Both rear suspension arms of the mower hinge under the plastic tub, close to the middle. I need the part that holds their hinge pins. x runs rearwards from the rear axle, y sideways from the middle, depth down from the tub's flat floor.

The pins are 10 mm, lie along x at y ±24, depth 19, and measure 60 between head and clip, from x −50 to 10. Each arm with its bushes fills x −43 to 3 and 10 mm above and below its pin, and swings 6° up and 4° down. The tub has bosses for 3.9 mm screws at x −34 and −6, y ±24. The blade shield ends at x −76, and the battery sump starts at x 19.

At full drive each pin end takes 380 N sideways and 230 N up or down, with 121 N along the pin. A hard landing pulls a pin down with 500 N. Mud and water. 30,000 a year.

Both pins go into one casting, so a single jig reams all four holes in line and the arms can't bind through errors between separate brackets. A380 die-cast and powder-coated suits the volume and the mud.

A plate 62 x 76 x 4 mm spreads the load over the tub's floor. From it two lugs hang down, one ahead of the arms and one behind, each holding both pins. They leave 46.4 mm between them at the top of the arms, 0.2 mm of play at each end.

The lugs are 6.9 mm thick at the plate and about 6.3 at the pins, through 1° of draft. The sideways and vertical forces act in their plane: together 444 N on 10 × 6.3 mm, or 7 MPa. The 121 N along the pin bends a lug with less than 10 MPa at its root. Between the pins the lugs are cut back, where nothing pulls.

The screws sit above the arms, so the bracket goes on first.

The part in FreeCAD (millimetres):

```python
"""Axle bracket. x and y are the brief's; z runs up from the ground, with the tub's floor at 120, so depth is 120 - z."""

import FreeCAD as App
import Part
from FreeCAD import Vector
from math import cos, radians, tan

DOWN = Vector(0, 0, -1)
AFT = Vector(1, 0, 0)
ARM_PIVOT = (24, 101)  # y, z
BIG = 3.9  # thread-forming screws
CLEAR = {BIG: 4.4}
FLOOR_Z = 120
PIN_D, PIN_X, BRACKET_LUGS, BRACKET_SCREWS = 10, (-50, 14), [(-50, -43.1), (3.1, 10)], [(-34, 24), (-6, 24)]


def slope(angle):
    return tan(radians(angle))


def across(half):
    """The whole outline from its right half, where u runs across."""
    return half + [(-u, v, r) for u, v, r in reversed(half)]


def outline(corners):
    """A closed wire through (point, radius) corners."""
    points = [p for p, r in corners]
    bends = []
    for k, (p, r) in enumerate(corners):
        if not r:
            bends.append([p])
            continue
        a = (p - points[k - 1]).normalize()
        b = (points[(k + 1) % len(points)] - p).normalize()
        half = a.getAngle(b) / 2
        reach = r * tan(half)
        bends.append([p - a * reach, p + (b - a).normalize() * (r / cos(half) - r), p + b * reach])
    edges = []
    for bend, following in zip(bends, bends[1:] + bends[:1]):
        if len(bend) == 3:
            edges.append(Part.Arc(*bend).toShape())
        edges.append(Part.LineSegment(bend[-1], following[0]).toShape())
    return Part.Wire(edges)


def oblong(u0, u1, v0, v1, z, r=0, inset=0):
    """A rectangle at a height; inset draws its edges in."""
    u0, u1, v0, v1 = u0 + inset, u1 - inset, v0 + inset, v1 - inset
    r = r and r - inset
    return outline([(Vector(u, v, z), r) for u, v in [(u0, v0), (u1, v0), (u1, v1), (u0, v1)]])


def taper(u0, u1, v0, v1, wide, narrow, r=0, angle=1):
    """A rectangular block with draft between two levels."""
    inset = abs(narrow - wide) * slope(angle)
    return Part.makeLoft([oblong(u0, u1, v0, v1, wide, r), oblong(u0, u1, v0, v1, narrow, r, inset)], True, True)


def bracket_casting():
    y, z = ARM_PIVOT
    plate = taper(BRACKET_LUGS[0][0] - 1, BRACKET_LUGS[1][1] + 1, -y - 14, y + 14, FLOOR_Z, FLOOR_Z - 4, 3, 2)

    profile = across([(6, z + 6, 5), (y - 9, z - 10, 5), (y + 10, z - 10, 8), (y + 12, FLOOR_Z, 0)])
    lugs = []
    for front, back in BRACKET_LUGS:
        lug = taper(front, back, -50, 50, FLOOR_Z - 3, z - 11)
        face = Part.Face(outline([(Vector(front - 1, u, v), r) for u, v, r in profile]))
        lugs.append(lug.common(face.extrude(AFT * (back - front + 2))))
    bracket = plate.multiFuse(lugs).removeSplitter()

    d = CLEAR[BIG] + 0.4
    screws = [
        Part.makeCone(d / 2, d / 2 - 4 * slope(3), 4, Vector(sx, side * sy, FLOOR_Z), DOWN)
        for sx, sy in BRACKET_SCREWS
        for side in (-1, 1)
    ]
    return bracket.cut(screws)


def make_axle_bracket():
    y, z = ARM_PIVOT
    pins = [Part.makeCylinder(PIN_D / 2, 70, Vector(PIN_X[0] - 2, side * y, z), AFT) for side in (-1, 1)]
    return bracket_casting().cut(pins)


result = make_axle_bracket()
Part.show(result)
```
